Design the plate that closes a drone's controller box and carries the motor on top. Datum is the rotor's axis, x pointing outward along the arm.

The box below runs from x = -61 to 31 mm and is 52 mm wide, with 3 mm bevels on its two inner corners. M3 screws rise through it at x = -56.5 and 26.5 mm, 21.5 mm either side. The motor is 76 mm across but stands on a flat foot of 50 mm, with four M4 threads on a 40 mm circle, at 45° to the arm.

The motor's lower bearing lies flush with that foot. Its outer ring, 14.4 to 22 mm, must be held in. The inner ring, 13.8 mm, turns with a 12 mm washer and a screw head that hang 4.9 mm below. Three motor wires pass at x = -20 mm in a rubber bush, 18 mm across the arm by 7 mm.

The rotor pulls up with 90 N and turns with 2.5 N m. Yearly need: 1,200.

The box's screws come from below, since the motor covers the outer two, so the lid itself carries their M3 threads.

That and the thrust set the thickness. At 4 mm an M3 thread has eight turns. With 90 N at the rotor's axis, 26.5 and 56.5 mm from the screw rows, the 33 mm of plate beside the centre hole bends at about 18 MPa. A flat piece like this is laser cut from 6061-T6 sheet, and its corner holes are then drilled and tapped in a jig.

The centre hole is 19 mm. It clears the turning washer and screw head, and still leaves a 1.5 mm land under the bearing's outer ring. Four 4.5 mm holes take the motor's screws, and an 18 x 7 mm slot takes the wire bush. The outline follows the box, bevels included.

The part in CadQuery (millimetres):

```python
"""Pod lid."""

import math
import cadquery as cq

POD_FROM = -61
POD_TO = 31
POD_W = 52
POD_CHAMFER = 3
POD_CORNER = 4.5
LID_T = 4
LID_SCREWS = [(x, y) for x in (POD_FROM + POD_CORNER, POD_TO - POD_CORNER) for y in (-POD_W / 2 + POD_CORNER, POD_W / 2 - POD_CORNER)]
PHASE_AT = -20
PHASE_SLOT = (18, 7)
MOTOR_PCD = 40
LIP_BORE = 19


def polar(r, degrees):
    return r * math.cos(math.radians(degrees)), r * math.sin(math.radians(degrees))


def circle_of(d, count, start=45):
    return [polar(d / 2, start + 360 * k / count) for k in range(count)]


lid = (
    cq.Workplane("XY")
    .box(POD_TO - POD_FROM, POD_W, LID_T, centered=(True, True, False))
    .translate(((POD_FROM + POD_TO) / 2, 0, 0))
    .edges("|Z and <X").chamfer(POD_CHAMFER)
    .edges("|Z and >X").fillet(1)
    .faces(">Z").workplane(origin=(0, 0, LID_T))
    .hole(LIP_BORE)
    .pushPoints([(PHASE_AT, 0)]).slot2D(*PHASE_SLOT, angle=90).cutThruAll()
    .pushPoints(circle_of(MOTOR_PCD, 4)).hole(4.5)
    .pushPoints(LID_SCREWS).hole(3)
)

result = lid
```
